A robot's climbing arms are turned by a motor through three gears between two plates. The frame hangs on the arms' axle. This is the plate that also holds the motor. 20 a year, in a closed, dry hull.

Datum: the axle's axis, x aft, y up, in mm.
- Bushes, 28 outside, at (0, 0) and at the middle gear, (19.87, −31.80).
- Reducer at (50.22, −15.39): pilot 30, body 70, four M5 threads at 28 radius, the first at 73.4°. The gears are on the other face, 0.5 away.
- Three posts to the second plate, at (−10, −31), (28, 11) and (62, −38): spigots 8 × 3, M4 threads.
- A hull rib with its underside at y 5, from x 80 to 88. An M4 screw comes down through it at x 84, and 11 of its length is left for this part.
- Free room: x −23 to 91, y −55 to 21.
- Torque on the frame: 110 N·m, or 127 under a blow.

The gear centres must hold under load, so all bores are milled in one clamping in 6061-T6 plate.

It is 8 mm thick. The rib's M4 screw enters the edge, and 8 mm leaves 2 mm of metal on each side of its thread. On the axle gear, 110 N·m at 18.75 mm radius is 5.9 kN, or 6.2 kN along the line of pressure. The middle gear is pushed by both neighbours, at 46° to each other: 2 × 6.2 × cos 23° = 11.4 kN. Half of it on a bush of 25 × 8 mm is 29 MPa, which is high, so short lifts are to be tested.

The edge is flat at y 5 under the rib, and keeps its corner there to give a full seat. At 84 mm from the axle the screw takes 127 / 0.084 = 1.5 kN. 

Heads of the reducer's screws are countersunk, as the gears turn 0.5 mm away. The posts sit in 8 mm bores, so their spigots set the second plate's place.

The part in CadQuery (millimetres):

```python
"""Gear plate."""

from math import cos, radians, sin
import cadquery as cq

AXLE_Z = 91
TOOTH_PITCH = 15.75
WHEEL_TEETH = 32
BELT_TEETH = 96
WHEELBASE = (BELT_TEETH - WHEEL_TEETH) * TOOTH_PITCH / 2
AXLE_Y = WHEELBASE / 2
ROOF_RIB_Y = -168
ROOF_RIB_Z = 96
MODULE = 1.5
GEAR_TEETH = 25
PINION_TEETH = 21
TRAIN_TILT = -58
PINION_TILT = TRAIN_TILT + 6 * 360 / GEAR_TEETH
IDLER_SPAN, PINION_SPAN = MODULE * GEAR_TEETH, MODULE * (GEAR_TEETH + PINION_TEETH) / 2
GEAR_BUSH_D = 28
GEAR_PLATE_T = 8
POST_SPIGOT = (8, 3)
GEAR_PLATE_OUTLINE = [(-19, 19), (62, 19), (76, 5), (88, 5), (88, -30), (67, -51), (-6, -51), (-19, -38)]  # from the flipper axle
POSTS = [(-262, 60), (-224, 102), (-190, 53)]
TORQUE_TAP = 12
REDUCER_PILOT = 30
REDUCER_SCREW_R = 28
THREAD_PITCH = {3: 0.5, 4: 0.7, 5: 0.8, 6: 1}
CLEARANCE = {3: 3.4, 4: 4.5, 5: 5.5}
SUNK_HEAD = {3: 6.72, 4: 8.96, 5: 11.2}
EDGE = 0.4  # lead-in chamfer


def polar(r, angle, centre=(0, 0)):
    return centre[0] + r * cos(radians(angle)), centre[1] + r * sin(radians(angle))


def ring_of(r, count, start=0, centre=(0, 0)):
    return [polar(r, start + 360 * k / count, centre) for k in range(count)]


FRONT_AXLE = (-AXLE_Y, AXLE_Z)
IDLER_AT = polar(IDLER_SPAN, TRAIN_TILT, FRONT_AXLE)
PINION_AT = polar(PINION_SPAN, PINION_TILT, IDLER_AT)
REDUCER_SCREWS = ring_of(REDUCER_SCREW_R, 4, 45 + PINION_TILT, PINION_AT)


def core_depth(m, depth):
    return depth + 2 * THREAD_PITCH[m]


def from_axle(points):
    return [(y - FRONT_AXLE[0], z - FRONT_AXLE[1]) for y, z in points]


upper_face = cq.Workplane("XY", origin=(0, 0, GEAR_PLATE_T))
lower_face = cq.Workplane(cq.Plane(origin=(0, 0, 0), xDir=(1, 0, 0), normal=(0, 0, -1)))  # y runs backwards here

# The seat under the roof's rib keeps its corner.
plate = (
    cq.Workplane("XY")
    .polyline(GEAR_PLATE_OUTLINE)
    .close()
    .extrude(GEAR_PLATE_T)
    .edges("|Z")
    .filter(lambda e: e.Center().x + FRONT_AXLE[0] < ROOF_RIB_Y or e.Center().y < 0)
    .fillet(7)
)

# Post screws, sunk into the lower face, and the spigot seats above them
plate = (
    plate.copyWorkplane(lower_face)
    .pushPoints([(x, -y) for x, y in from_axle(POSTS)])
    .cskHole(CLEARANCE[4], SUNK_HEAD[4], 90)
    .copyWorkplane(upper_face)
    .pushPoints(from_axle(POSTS))
    .cskHole(POST_SPIGOT[0], POST_SPIGOT[0] + 2 * EDGE, 90, depth=POST_SPIGOT[1] + 0.3)
)

# Gear bores with a lead-in, and the reducer's pilot and screws
plate = (
    plate.copyWorkplane(upper_face)
    .pushPoints(from_axle([FRONT_AXLE, IDLER_AT]))
    .cskHole(GEAR_BUSH_D, GEAR_BUSH_D + 2 * EDGE, 90)
    .copyWorkplane(upper_face)
    .pushPoints(from_axle([PINION_AT]))
    .cskHole(REDUCER_PILOT, REDUCER_PILOT + 2 * EDGE, 90)
    .copyWorkplane(upper_face)
    .pushPoints(from_axle(REDUCER_SCREWS))
    .cskHole(CLEARANCE[5], SUNK_HEAD[5], 90)
)

# Blind thread, with the core drilled on past it.
torque_hole = cq.Workplane("ZX", origin=(*from_axle([(ROOF_RIB_Y, ROOF_RIB_Z)])[0], GEAR_PLATE_T / 2))
plate = plate.cut(torque_hole.circle(4 / 2).extrude(-TORQUE_TAP)).cut(
    torque_hole.circle((4 - THREAD_PITCH[4]) / 2).extrude(-core_depth(4, TORQUE_TAP))
)

result = plate
```
